The steel base plate of a wheeled robot is open at both sides where the drive wheels sit. This piece bridges one opening, and a service fitter removes it from below to take the wheel off.

Datum: wheel axis at the robot's centre plane; x outward, y along the robot.
- The plate's underside is 70 mm above the floor and its edge lies at x = 240. The opening runs from y = −82 to 82.
- M6 threads in the plate: x = 225, y = ±93 and ±115.
- The wheel's end screw reaches x = 213, plus up to 2 mm of play, and moves 8 mm up and down past the plate's level.
- Bending across the opening: take 20 N m.
- Keep inside x = 255 and at least 30 mm off the floor.
- Wet floors; 300 pieces a year.

A flat strip would be weak in just the direction that the opening needs, so I bend an angle from 3 mm S235. One flange lies under the plate and the other hangs 30 mm down along its edge, which still leaves 40 mm to the floor. At a screw hole, the weakest section, the modulus is about 625 mm3, so 20 N m gives 32 MPa.

The wheel's screw limits the upper flange. At 24 mm wide it ends at x = 216, 3 mm from the screw's head, and 1 mm is left when the play is used up. A wider flange would soon touch.

The length of 250 mm carries the angle 10 mm past the outer screws. Two screws at each end, in 6.6 mm holes, keep the joint from turning. They go in from below, so the wheel can be reached without lifting anything off the robot. The angle is tumbled and zinc plated.

CAD program (CadQuery, mm):

```python
"""Sill. Bridges a wheel well under the chassis; with it off, the wheel comes off its shaft from below.
Drawn from the plate's edge and underside: x = 0 here is x = 240 in the brief, and z = 0 is 70 above the floor."""

import cadquery as cq

SIDES = (1, -1)  # left, right
CLEAR = {3: 3.4, 4: 4.5, 5: 5.5, 6: 6.6, 8: 9}  # clearance drills
SILL_X, SILL_W, SILL_H, SILL_T, SILL_L, SILL_SCREW_X, SILL_SCREW_YS = 240, 24, 30, 3, 250, 225, (93, 115)

SILL_SCREWS = [(SILL_SCREW_X - SILL_X, side * y) for y in SILL_SCREW_YS for side in SIDES]

sill = (
    cq.Workplane("XZ")
    .polyline([
        (0, -SILL_H),
        (0, 0),
        (-SILL_W, 0),
        (-SILL_W, -SILL_T),
        (-SILL_T, -SILL_T),
        (-SILL_T, -SILL_H),
    ])
    .close()
    .extrude(SILL_L / 2, both=True)
    .edges(cq.selectors.NearestToPointSelector((0, 0, 0)))
    .fillet(2 * SILL_T)
    .edges(cq.selectors.NearestToPointSelector((-SILL_T, 0, -SILL_T)))
    .fillet(SILL_T)
)
sill = (
    sill.copyWorkplane(cq.Workplane("XY"))
    .pushPoints(SILL_SCREWS)
    .circle(CLEAR[6] / 2)
    .cutBlind(-SILL_T)
)

result = sill
```
